Lotion leaves the pump's swivelling head through this piece, and users also take hold of it to aim the head. Distances are outward from the head's vertical axis, at the height of the outlet.

- It enters through a 5.6 mm hole in the head's steel wall, 13.25 mm out.
- Behind that is a plastic socket, level and radial: a sealing bore of 5.38 mm from 3.6 to 12 mm out, then a 5.1 mm neck from 2.6 to 1.6 mm, then an open chamber.
- A vertical peg, 2.0 to 2.3 mm thick, stands on the axis and can serve as a key.
- It is pushed in from outside and must neither turn nor come out. If its tip is blocked, the pressure reaches 11 bar.
- The bottle's side is 30 mm out. Lotion must fall at least 15 mm clear of it, and nothing may reach beyond 60 mm.
- Brushed metal feel, no rust, wet hands.
- 200,000 a year; no glue.

Stainless 304 tube, 5.5 mm outside with a 0.5 mm wall, gives the metal feel and needs only cutting, one bend and light grinding. It is 0.06 mm a side larger than the sealing bore, so the press fit seals.

The tube runs level and then turns down by 28 degrees, so that lotion leaves downward. The bend's 20 mm radius is 3.6 diameters, gentle enough for thin tube, and both ends stay straight for clamping. The lower edge of the tip is 49 mm out, 19 mm clear of the bottle, and the outermost point is under 52 mm.

With the tip blocked, 1.1 MPa on 23.8 mm² pushes the tube out with 26 N. A barb, 0.2 mm high, is ground near the inner end. It snaps through the socket's neck and catches in the chamber. The groove behind it still leaves 0.3 mm of wall.

A 2.5 mm notch across the inner end straddles the peg and stops the tube from turning.

The model, in FreeCAD:

```python
"""Spout. Origin: its inner end, on the head's axis."""

from math import cos, radians, sin, tan

import FreeCAD as App
import Part
from FreeCAD import Vector

SPOUT_D = 5.5
SPOUT_WALL = 0.5
SPOUT_KNEE, SPOUT_TIP, SPOUT_ANGLE, SPOUT_R = 38, 14, 28, 20
BARB_L, BARB_H, GROOVE_L, RAMP_L = 1.6, 0.2, 1, 1  # on the spout's inner end
SPOUT_NOTCH = 2.5  # in that end; it straddles the insert's peg, so that the spout cannot turn


def barb_corners():
    """Corners (r, distance from the head's axis) of the spout's barb and the groove behind it."""
    r, root, ramp = SPOUT_D / 2, SPOUT_D / 2 - BARB_H, BARB_L + GROOVE_L
    return (root, 0), (r, BARB_L), (root, BARB_L), (root, ramp), (r, ramp + RAMP_L)


def sweep_circle(radius, path):
    """Solid rod of the given radius along the path."""
    profile = Part.Wire(Part.makeCircle(radius, Vector(0, 0, 0), Vector(1, 0, 0)))
    return path.makePipeShell([profile], True, False)


angle = radians(SPOUT_ANGLE)
tip = Vector(-SPOUT_KNEE - SPOUT_TIP * cos(angle), 0, -SPOUT_TIP * sin(angle))
bend = SPOUT_R * tan(angle / 2)  # from the knee's corner to either end of its arc
arc_start = Vector(-SPOUT_KNEE + bend, 0, 0)
arc_middle = arc_start + Vector(-SPOUT_R * sin(angle / 2), 0, -SPOUT_R * (1 - cos(angle / 2)))
arc_end = Vector(-SPOUT_KNEE - bend * cos(angle), 0, -bend * sin(angle))
path = Part.Wire([
    Part.LineSegment(Vector(0, 0, 0), arc_start).toShape(),
    Part.Arc(arc_start, arc_middle, arc_end).toShape(),
    Part.LineSegment(arc_end, tip).toShape(),
])

corners = (*barb_corners(), (SPOUT_D, BARB_L + GROOVE_L + RAMP_L), (SPOUT_D, 0))
points = [Vector(-distance, r, 0) for r, distance in corners]
barb = Part.Face(Part.makePolygon(points + points[:1])).revolve(
    Vector(0, 0, 0), Vector(1, 0, 0), 360
)
notch = Part.makeCylinder(SPOUT_NOTCH / 2, 2 * SPOUT_D, Vector(0, 0, -SPOUT_D))

spout = (
    sweep_circle(SPOUT_D / 2, path)
    .cut(sweep_circle(SPOUT_D / 2 - SPOUT_WALL, path))
    .cut(barb)
    .cut(notch)
)

result = spout
Part.show(result)
```
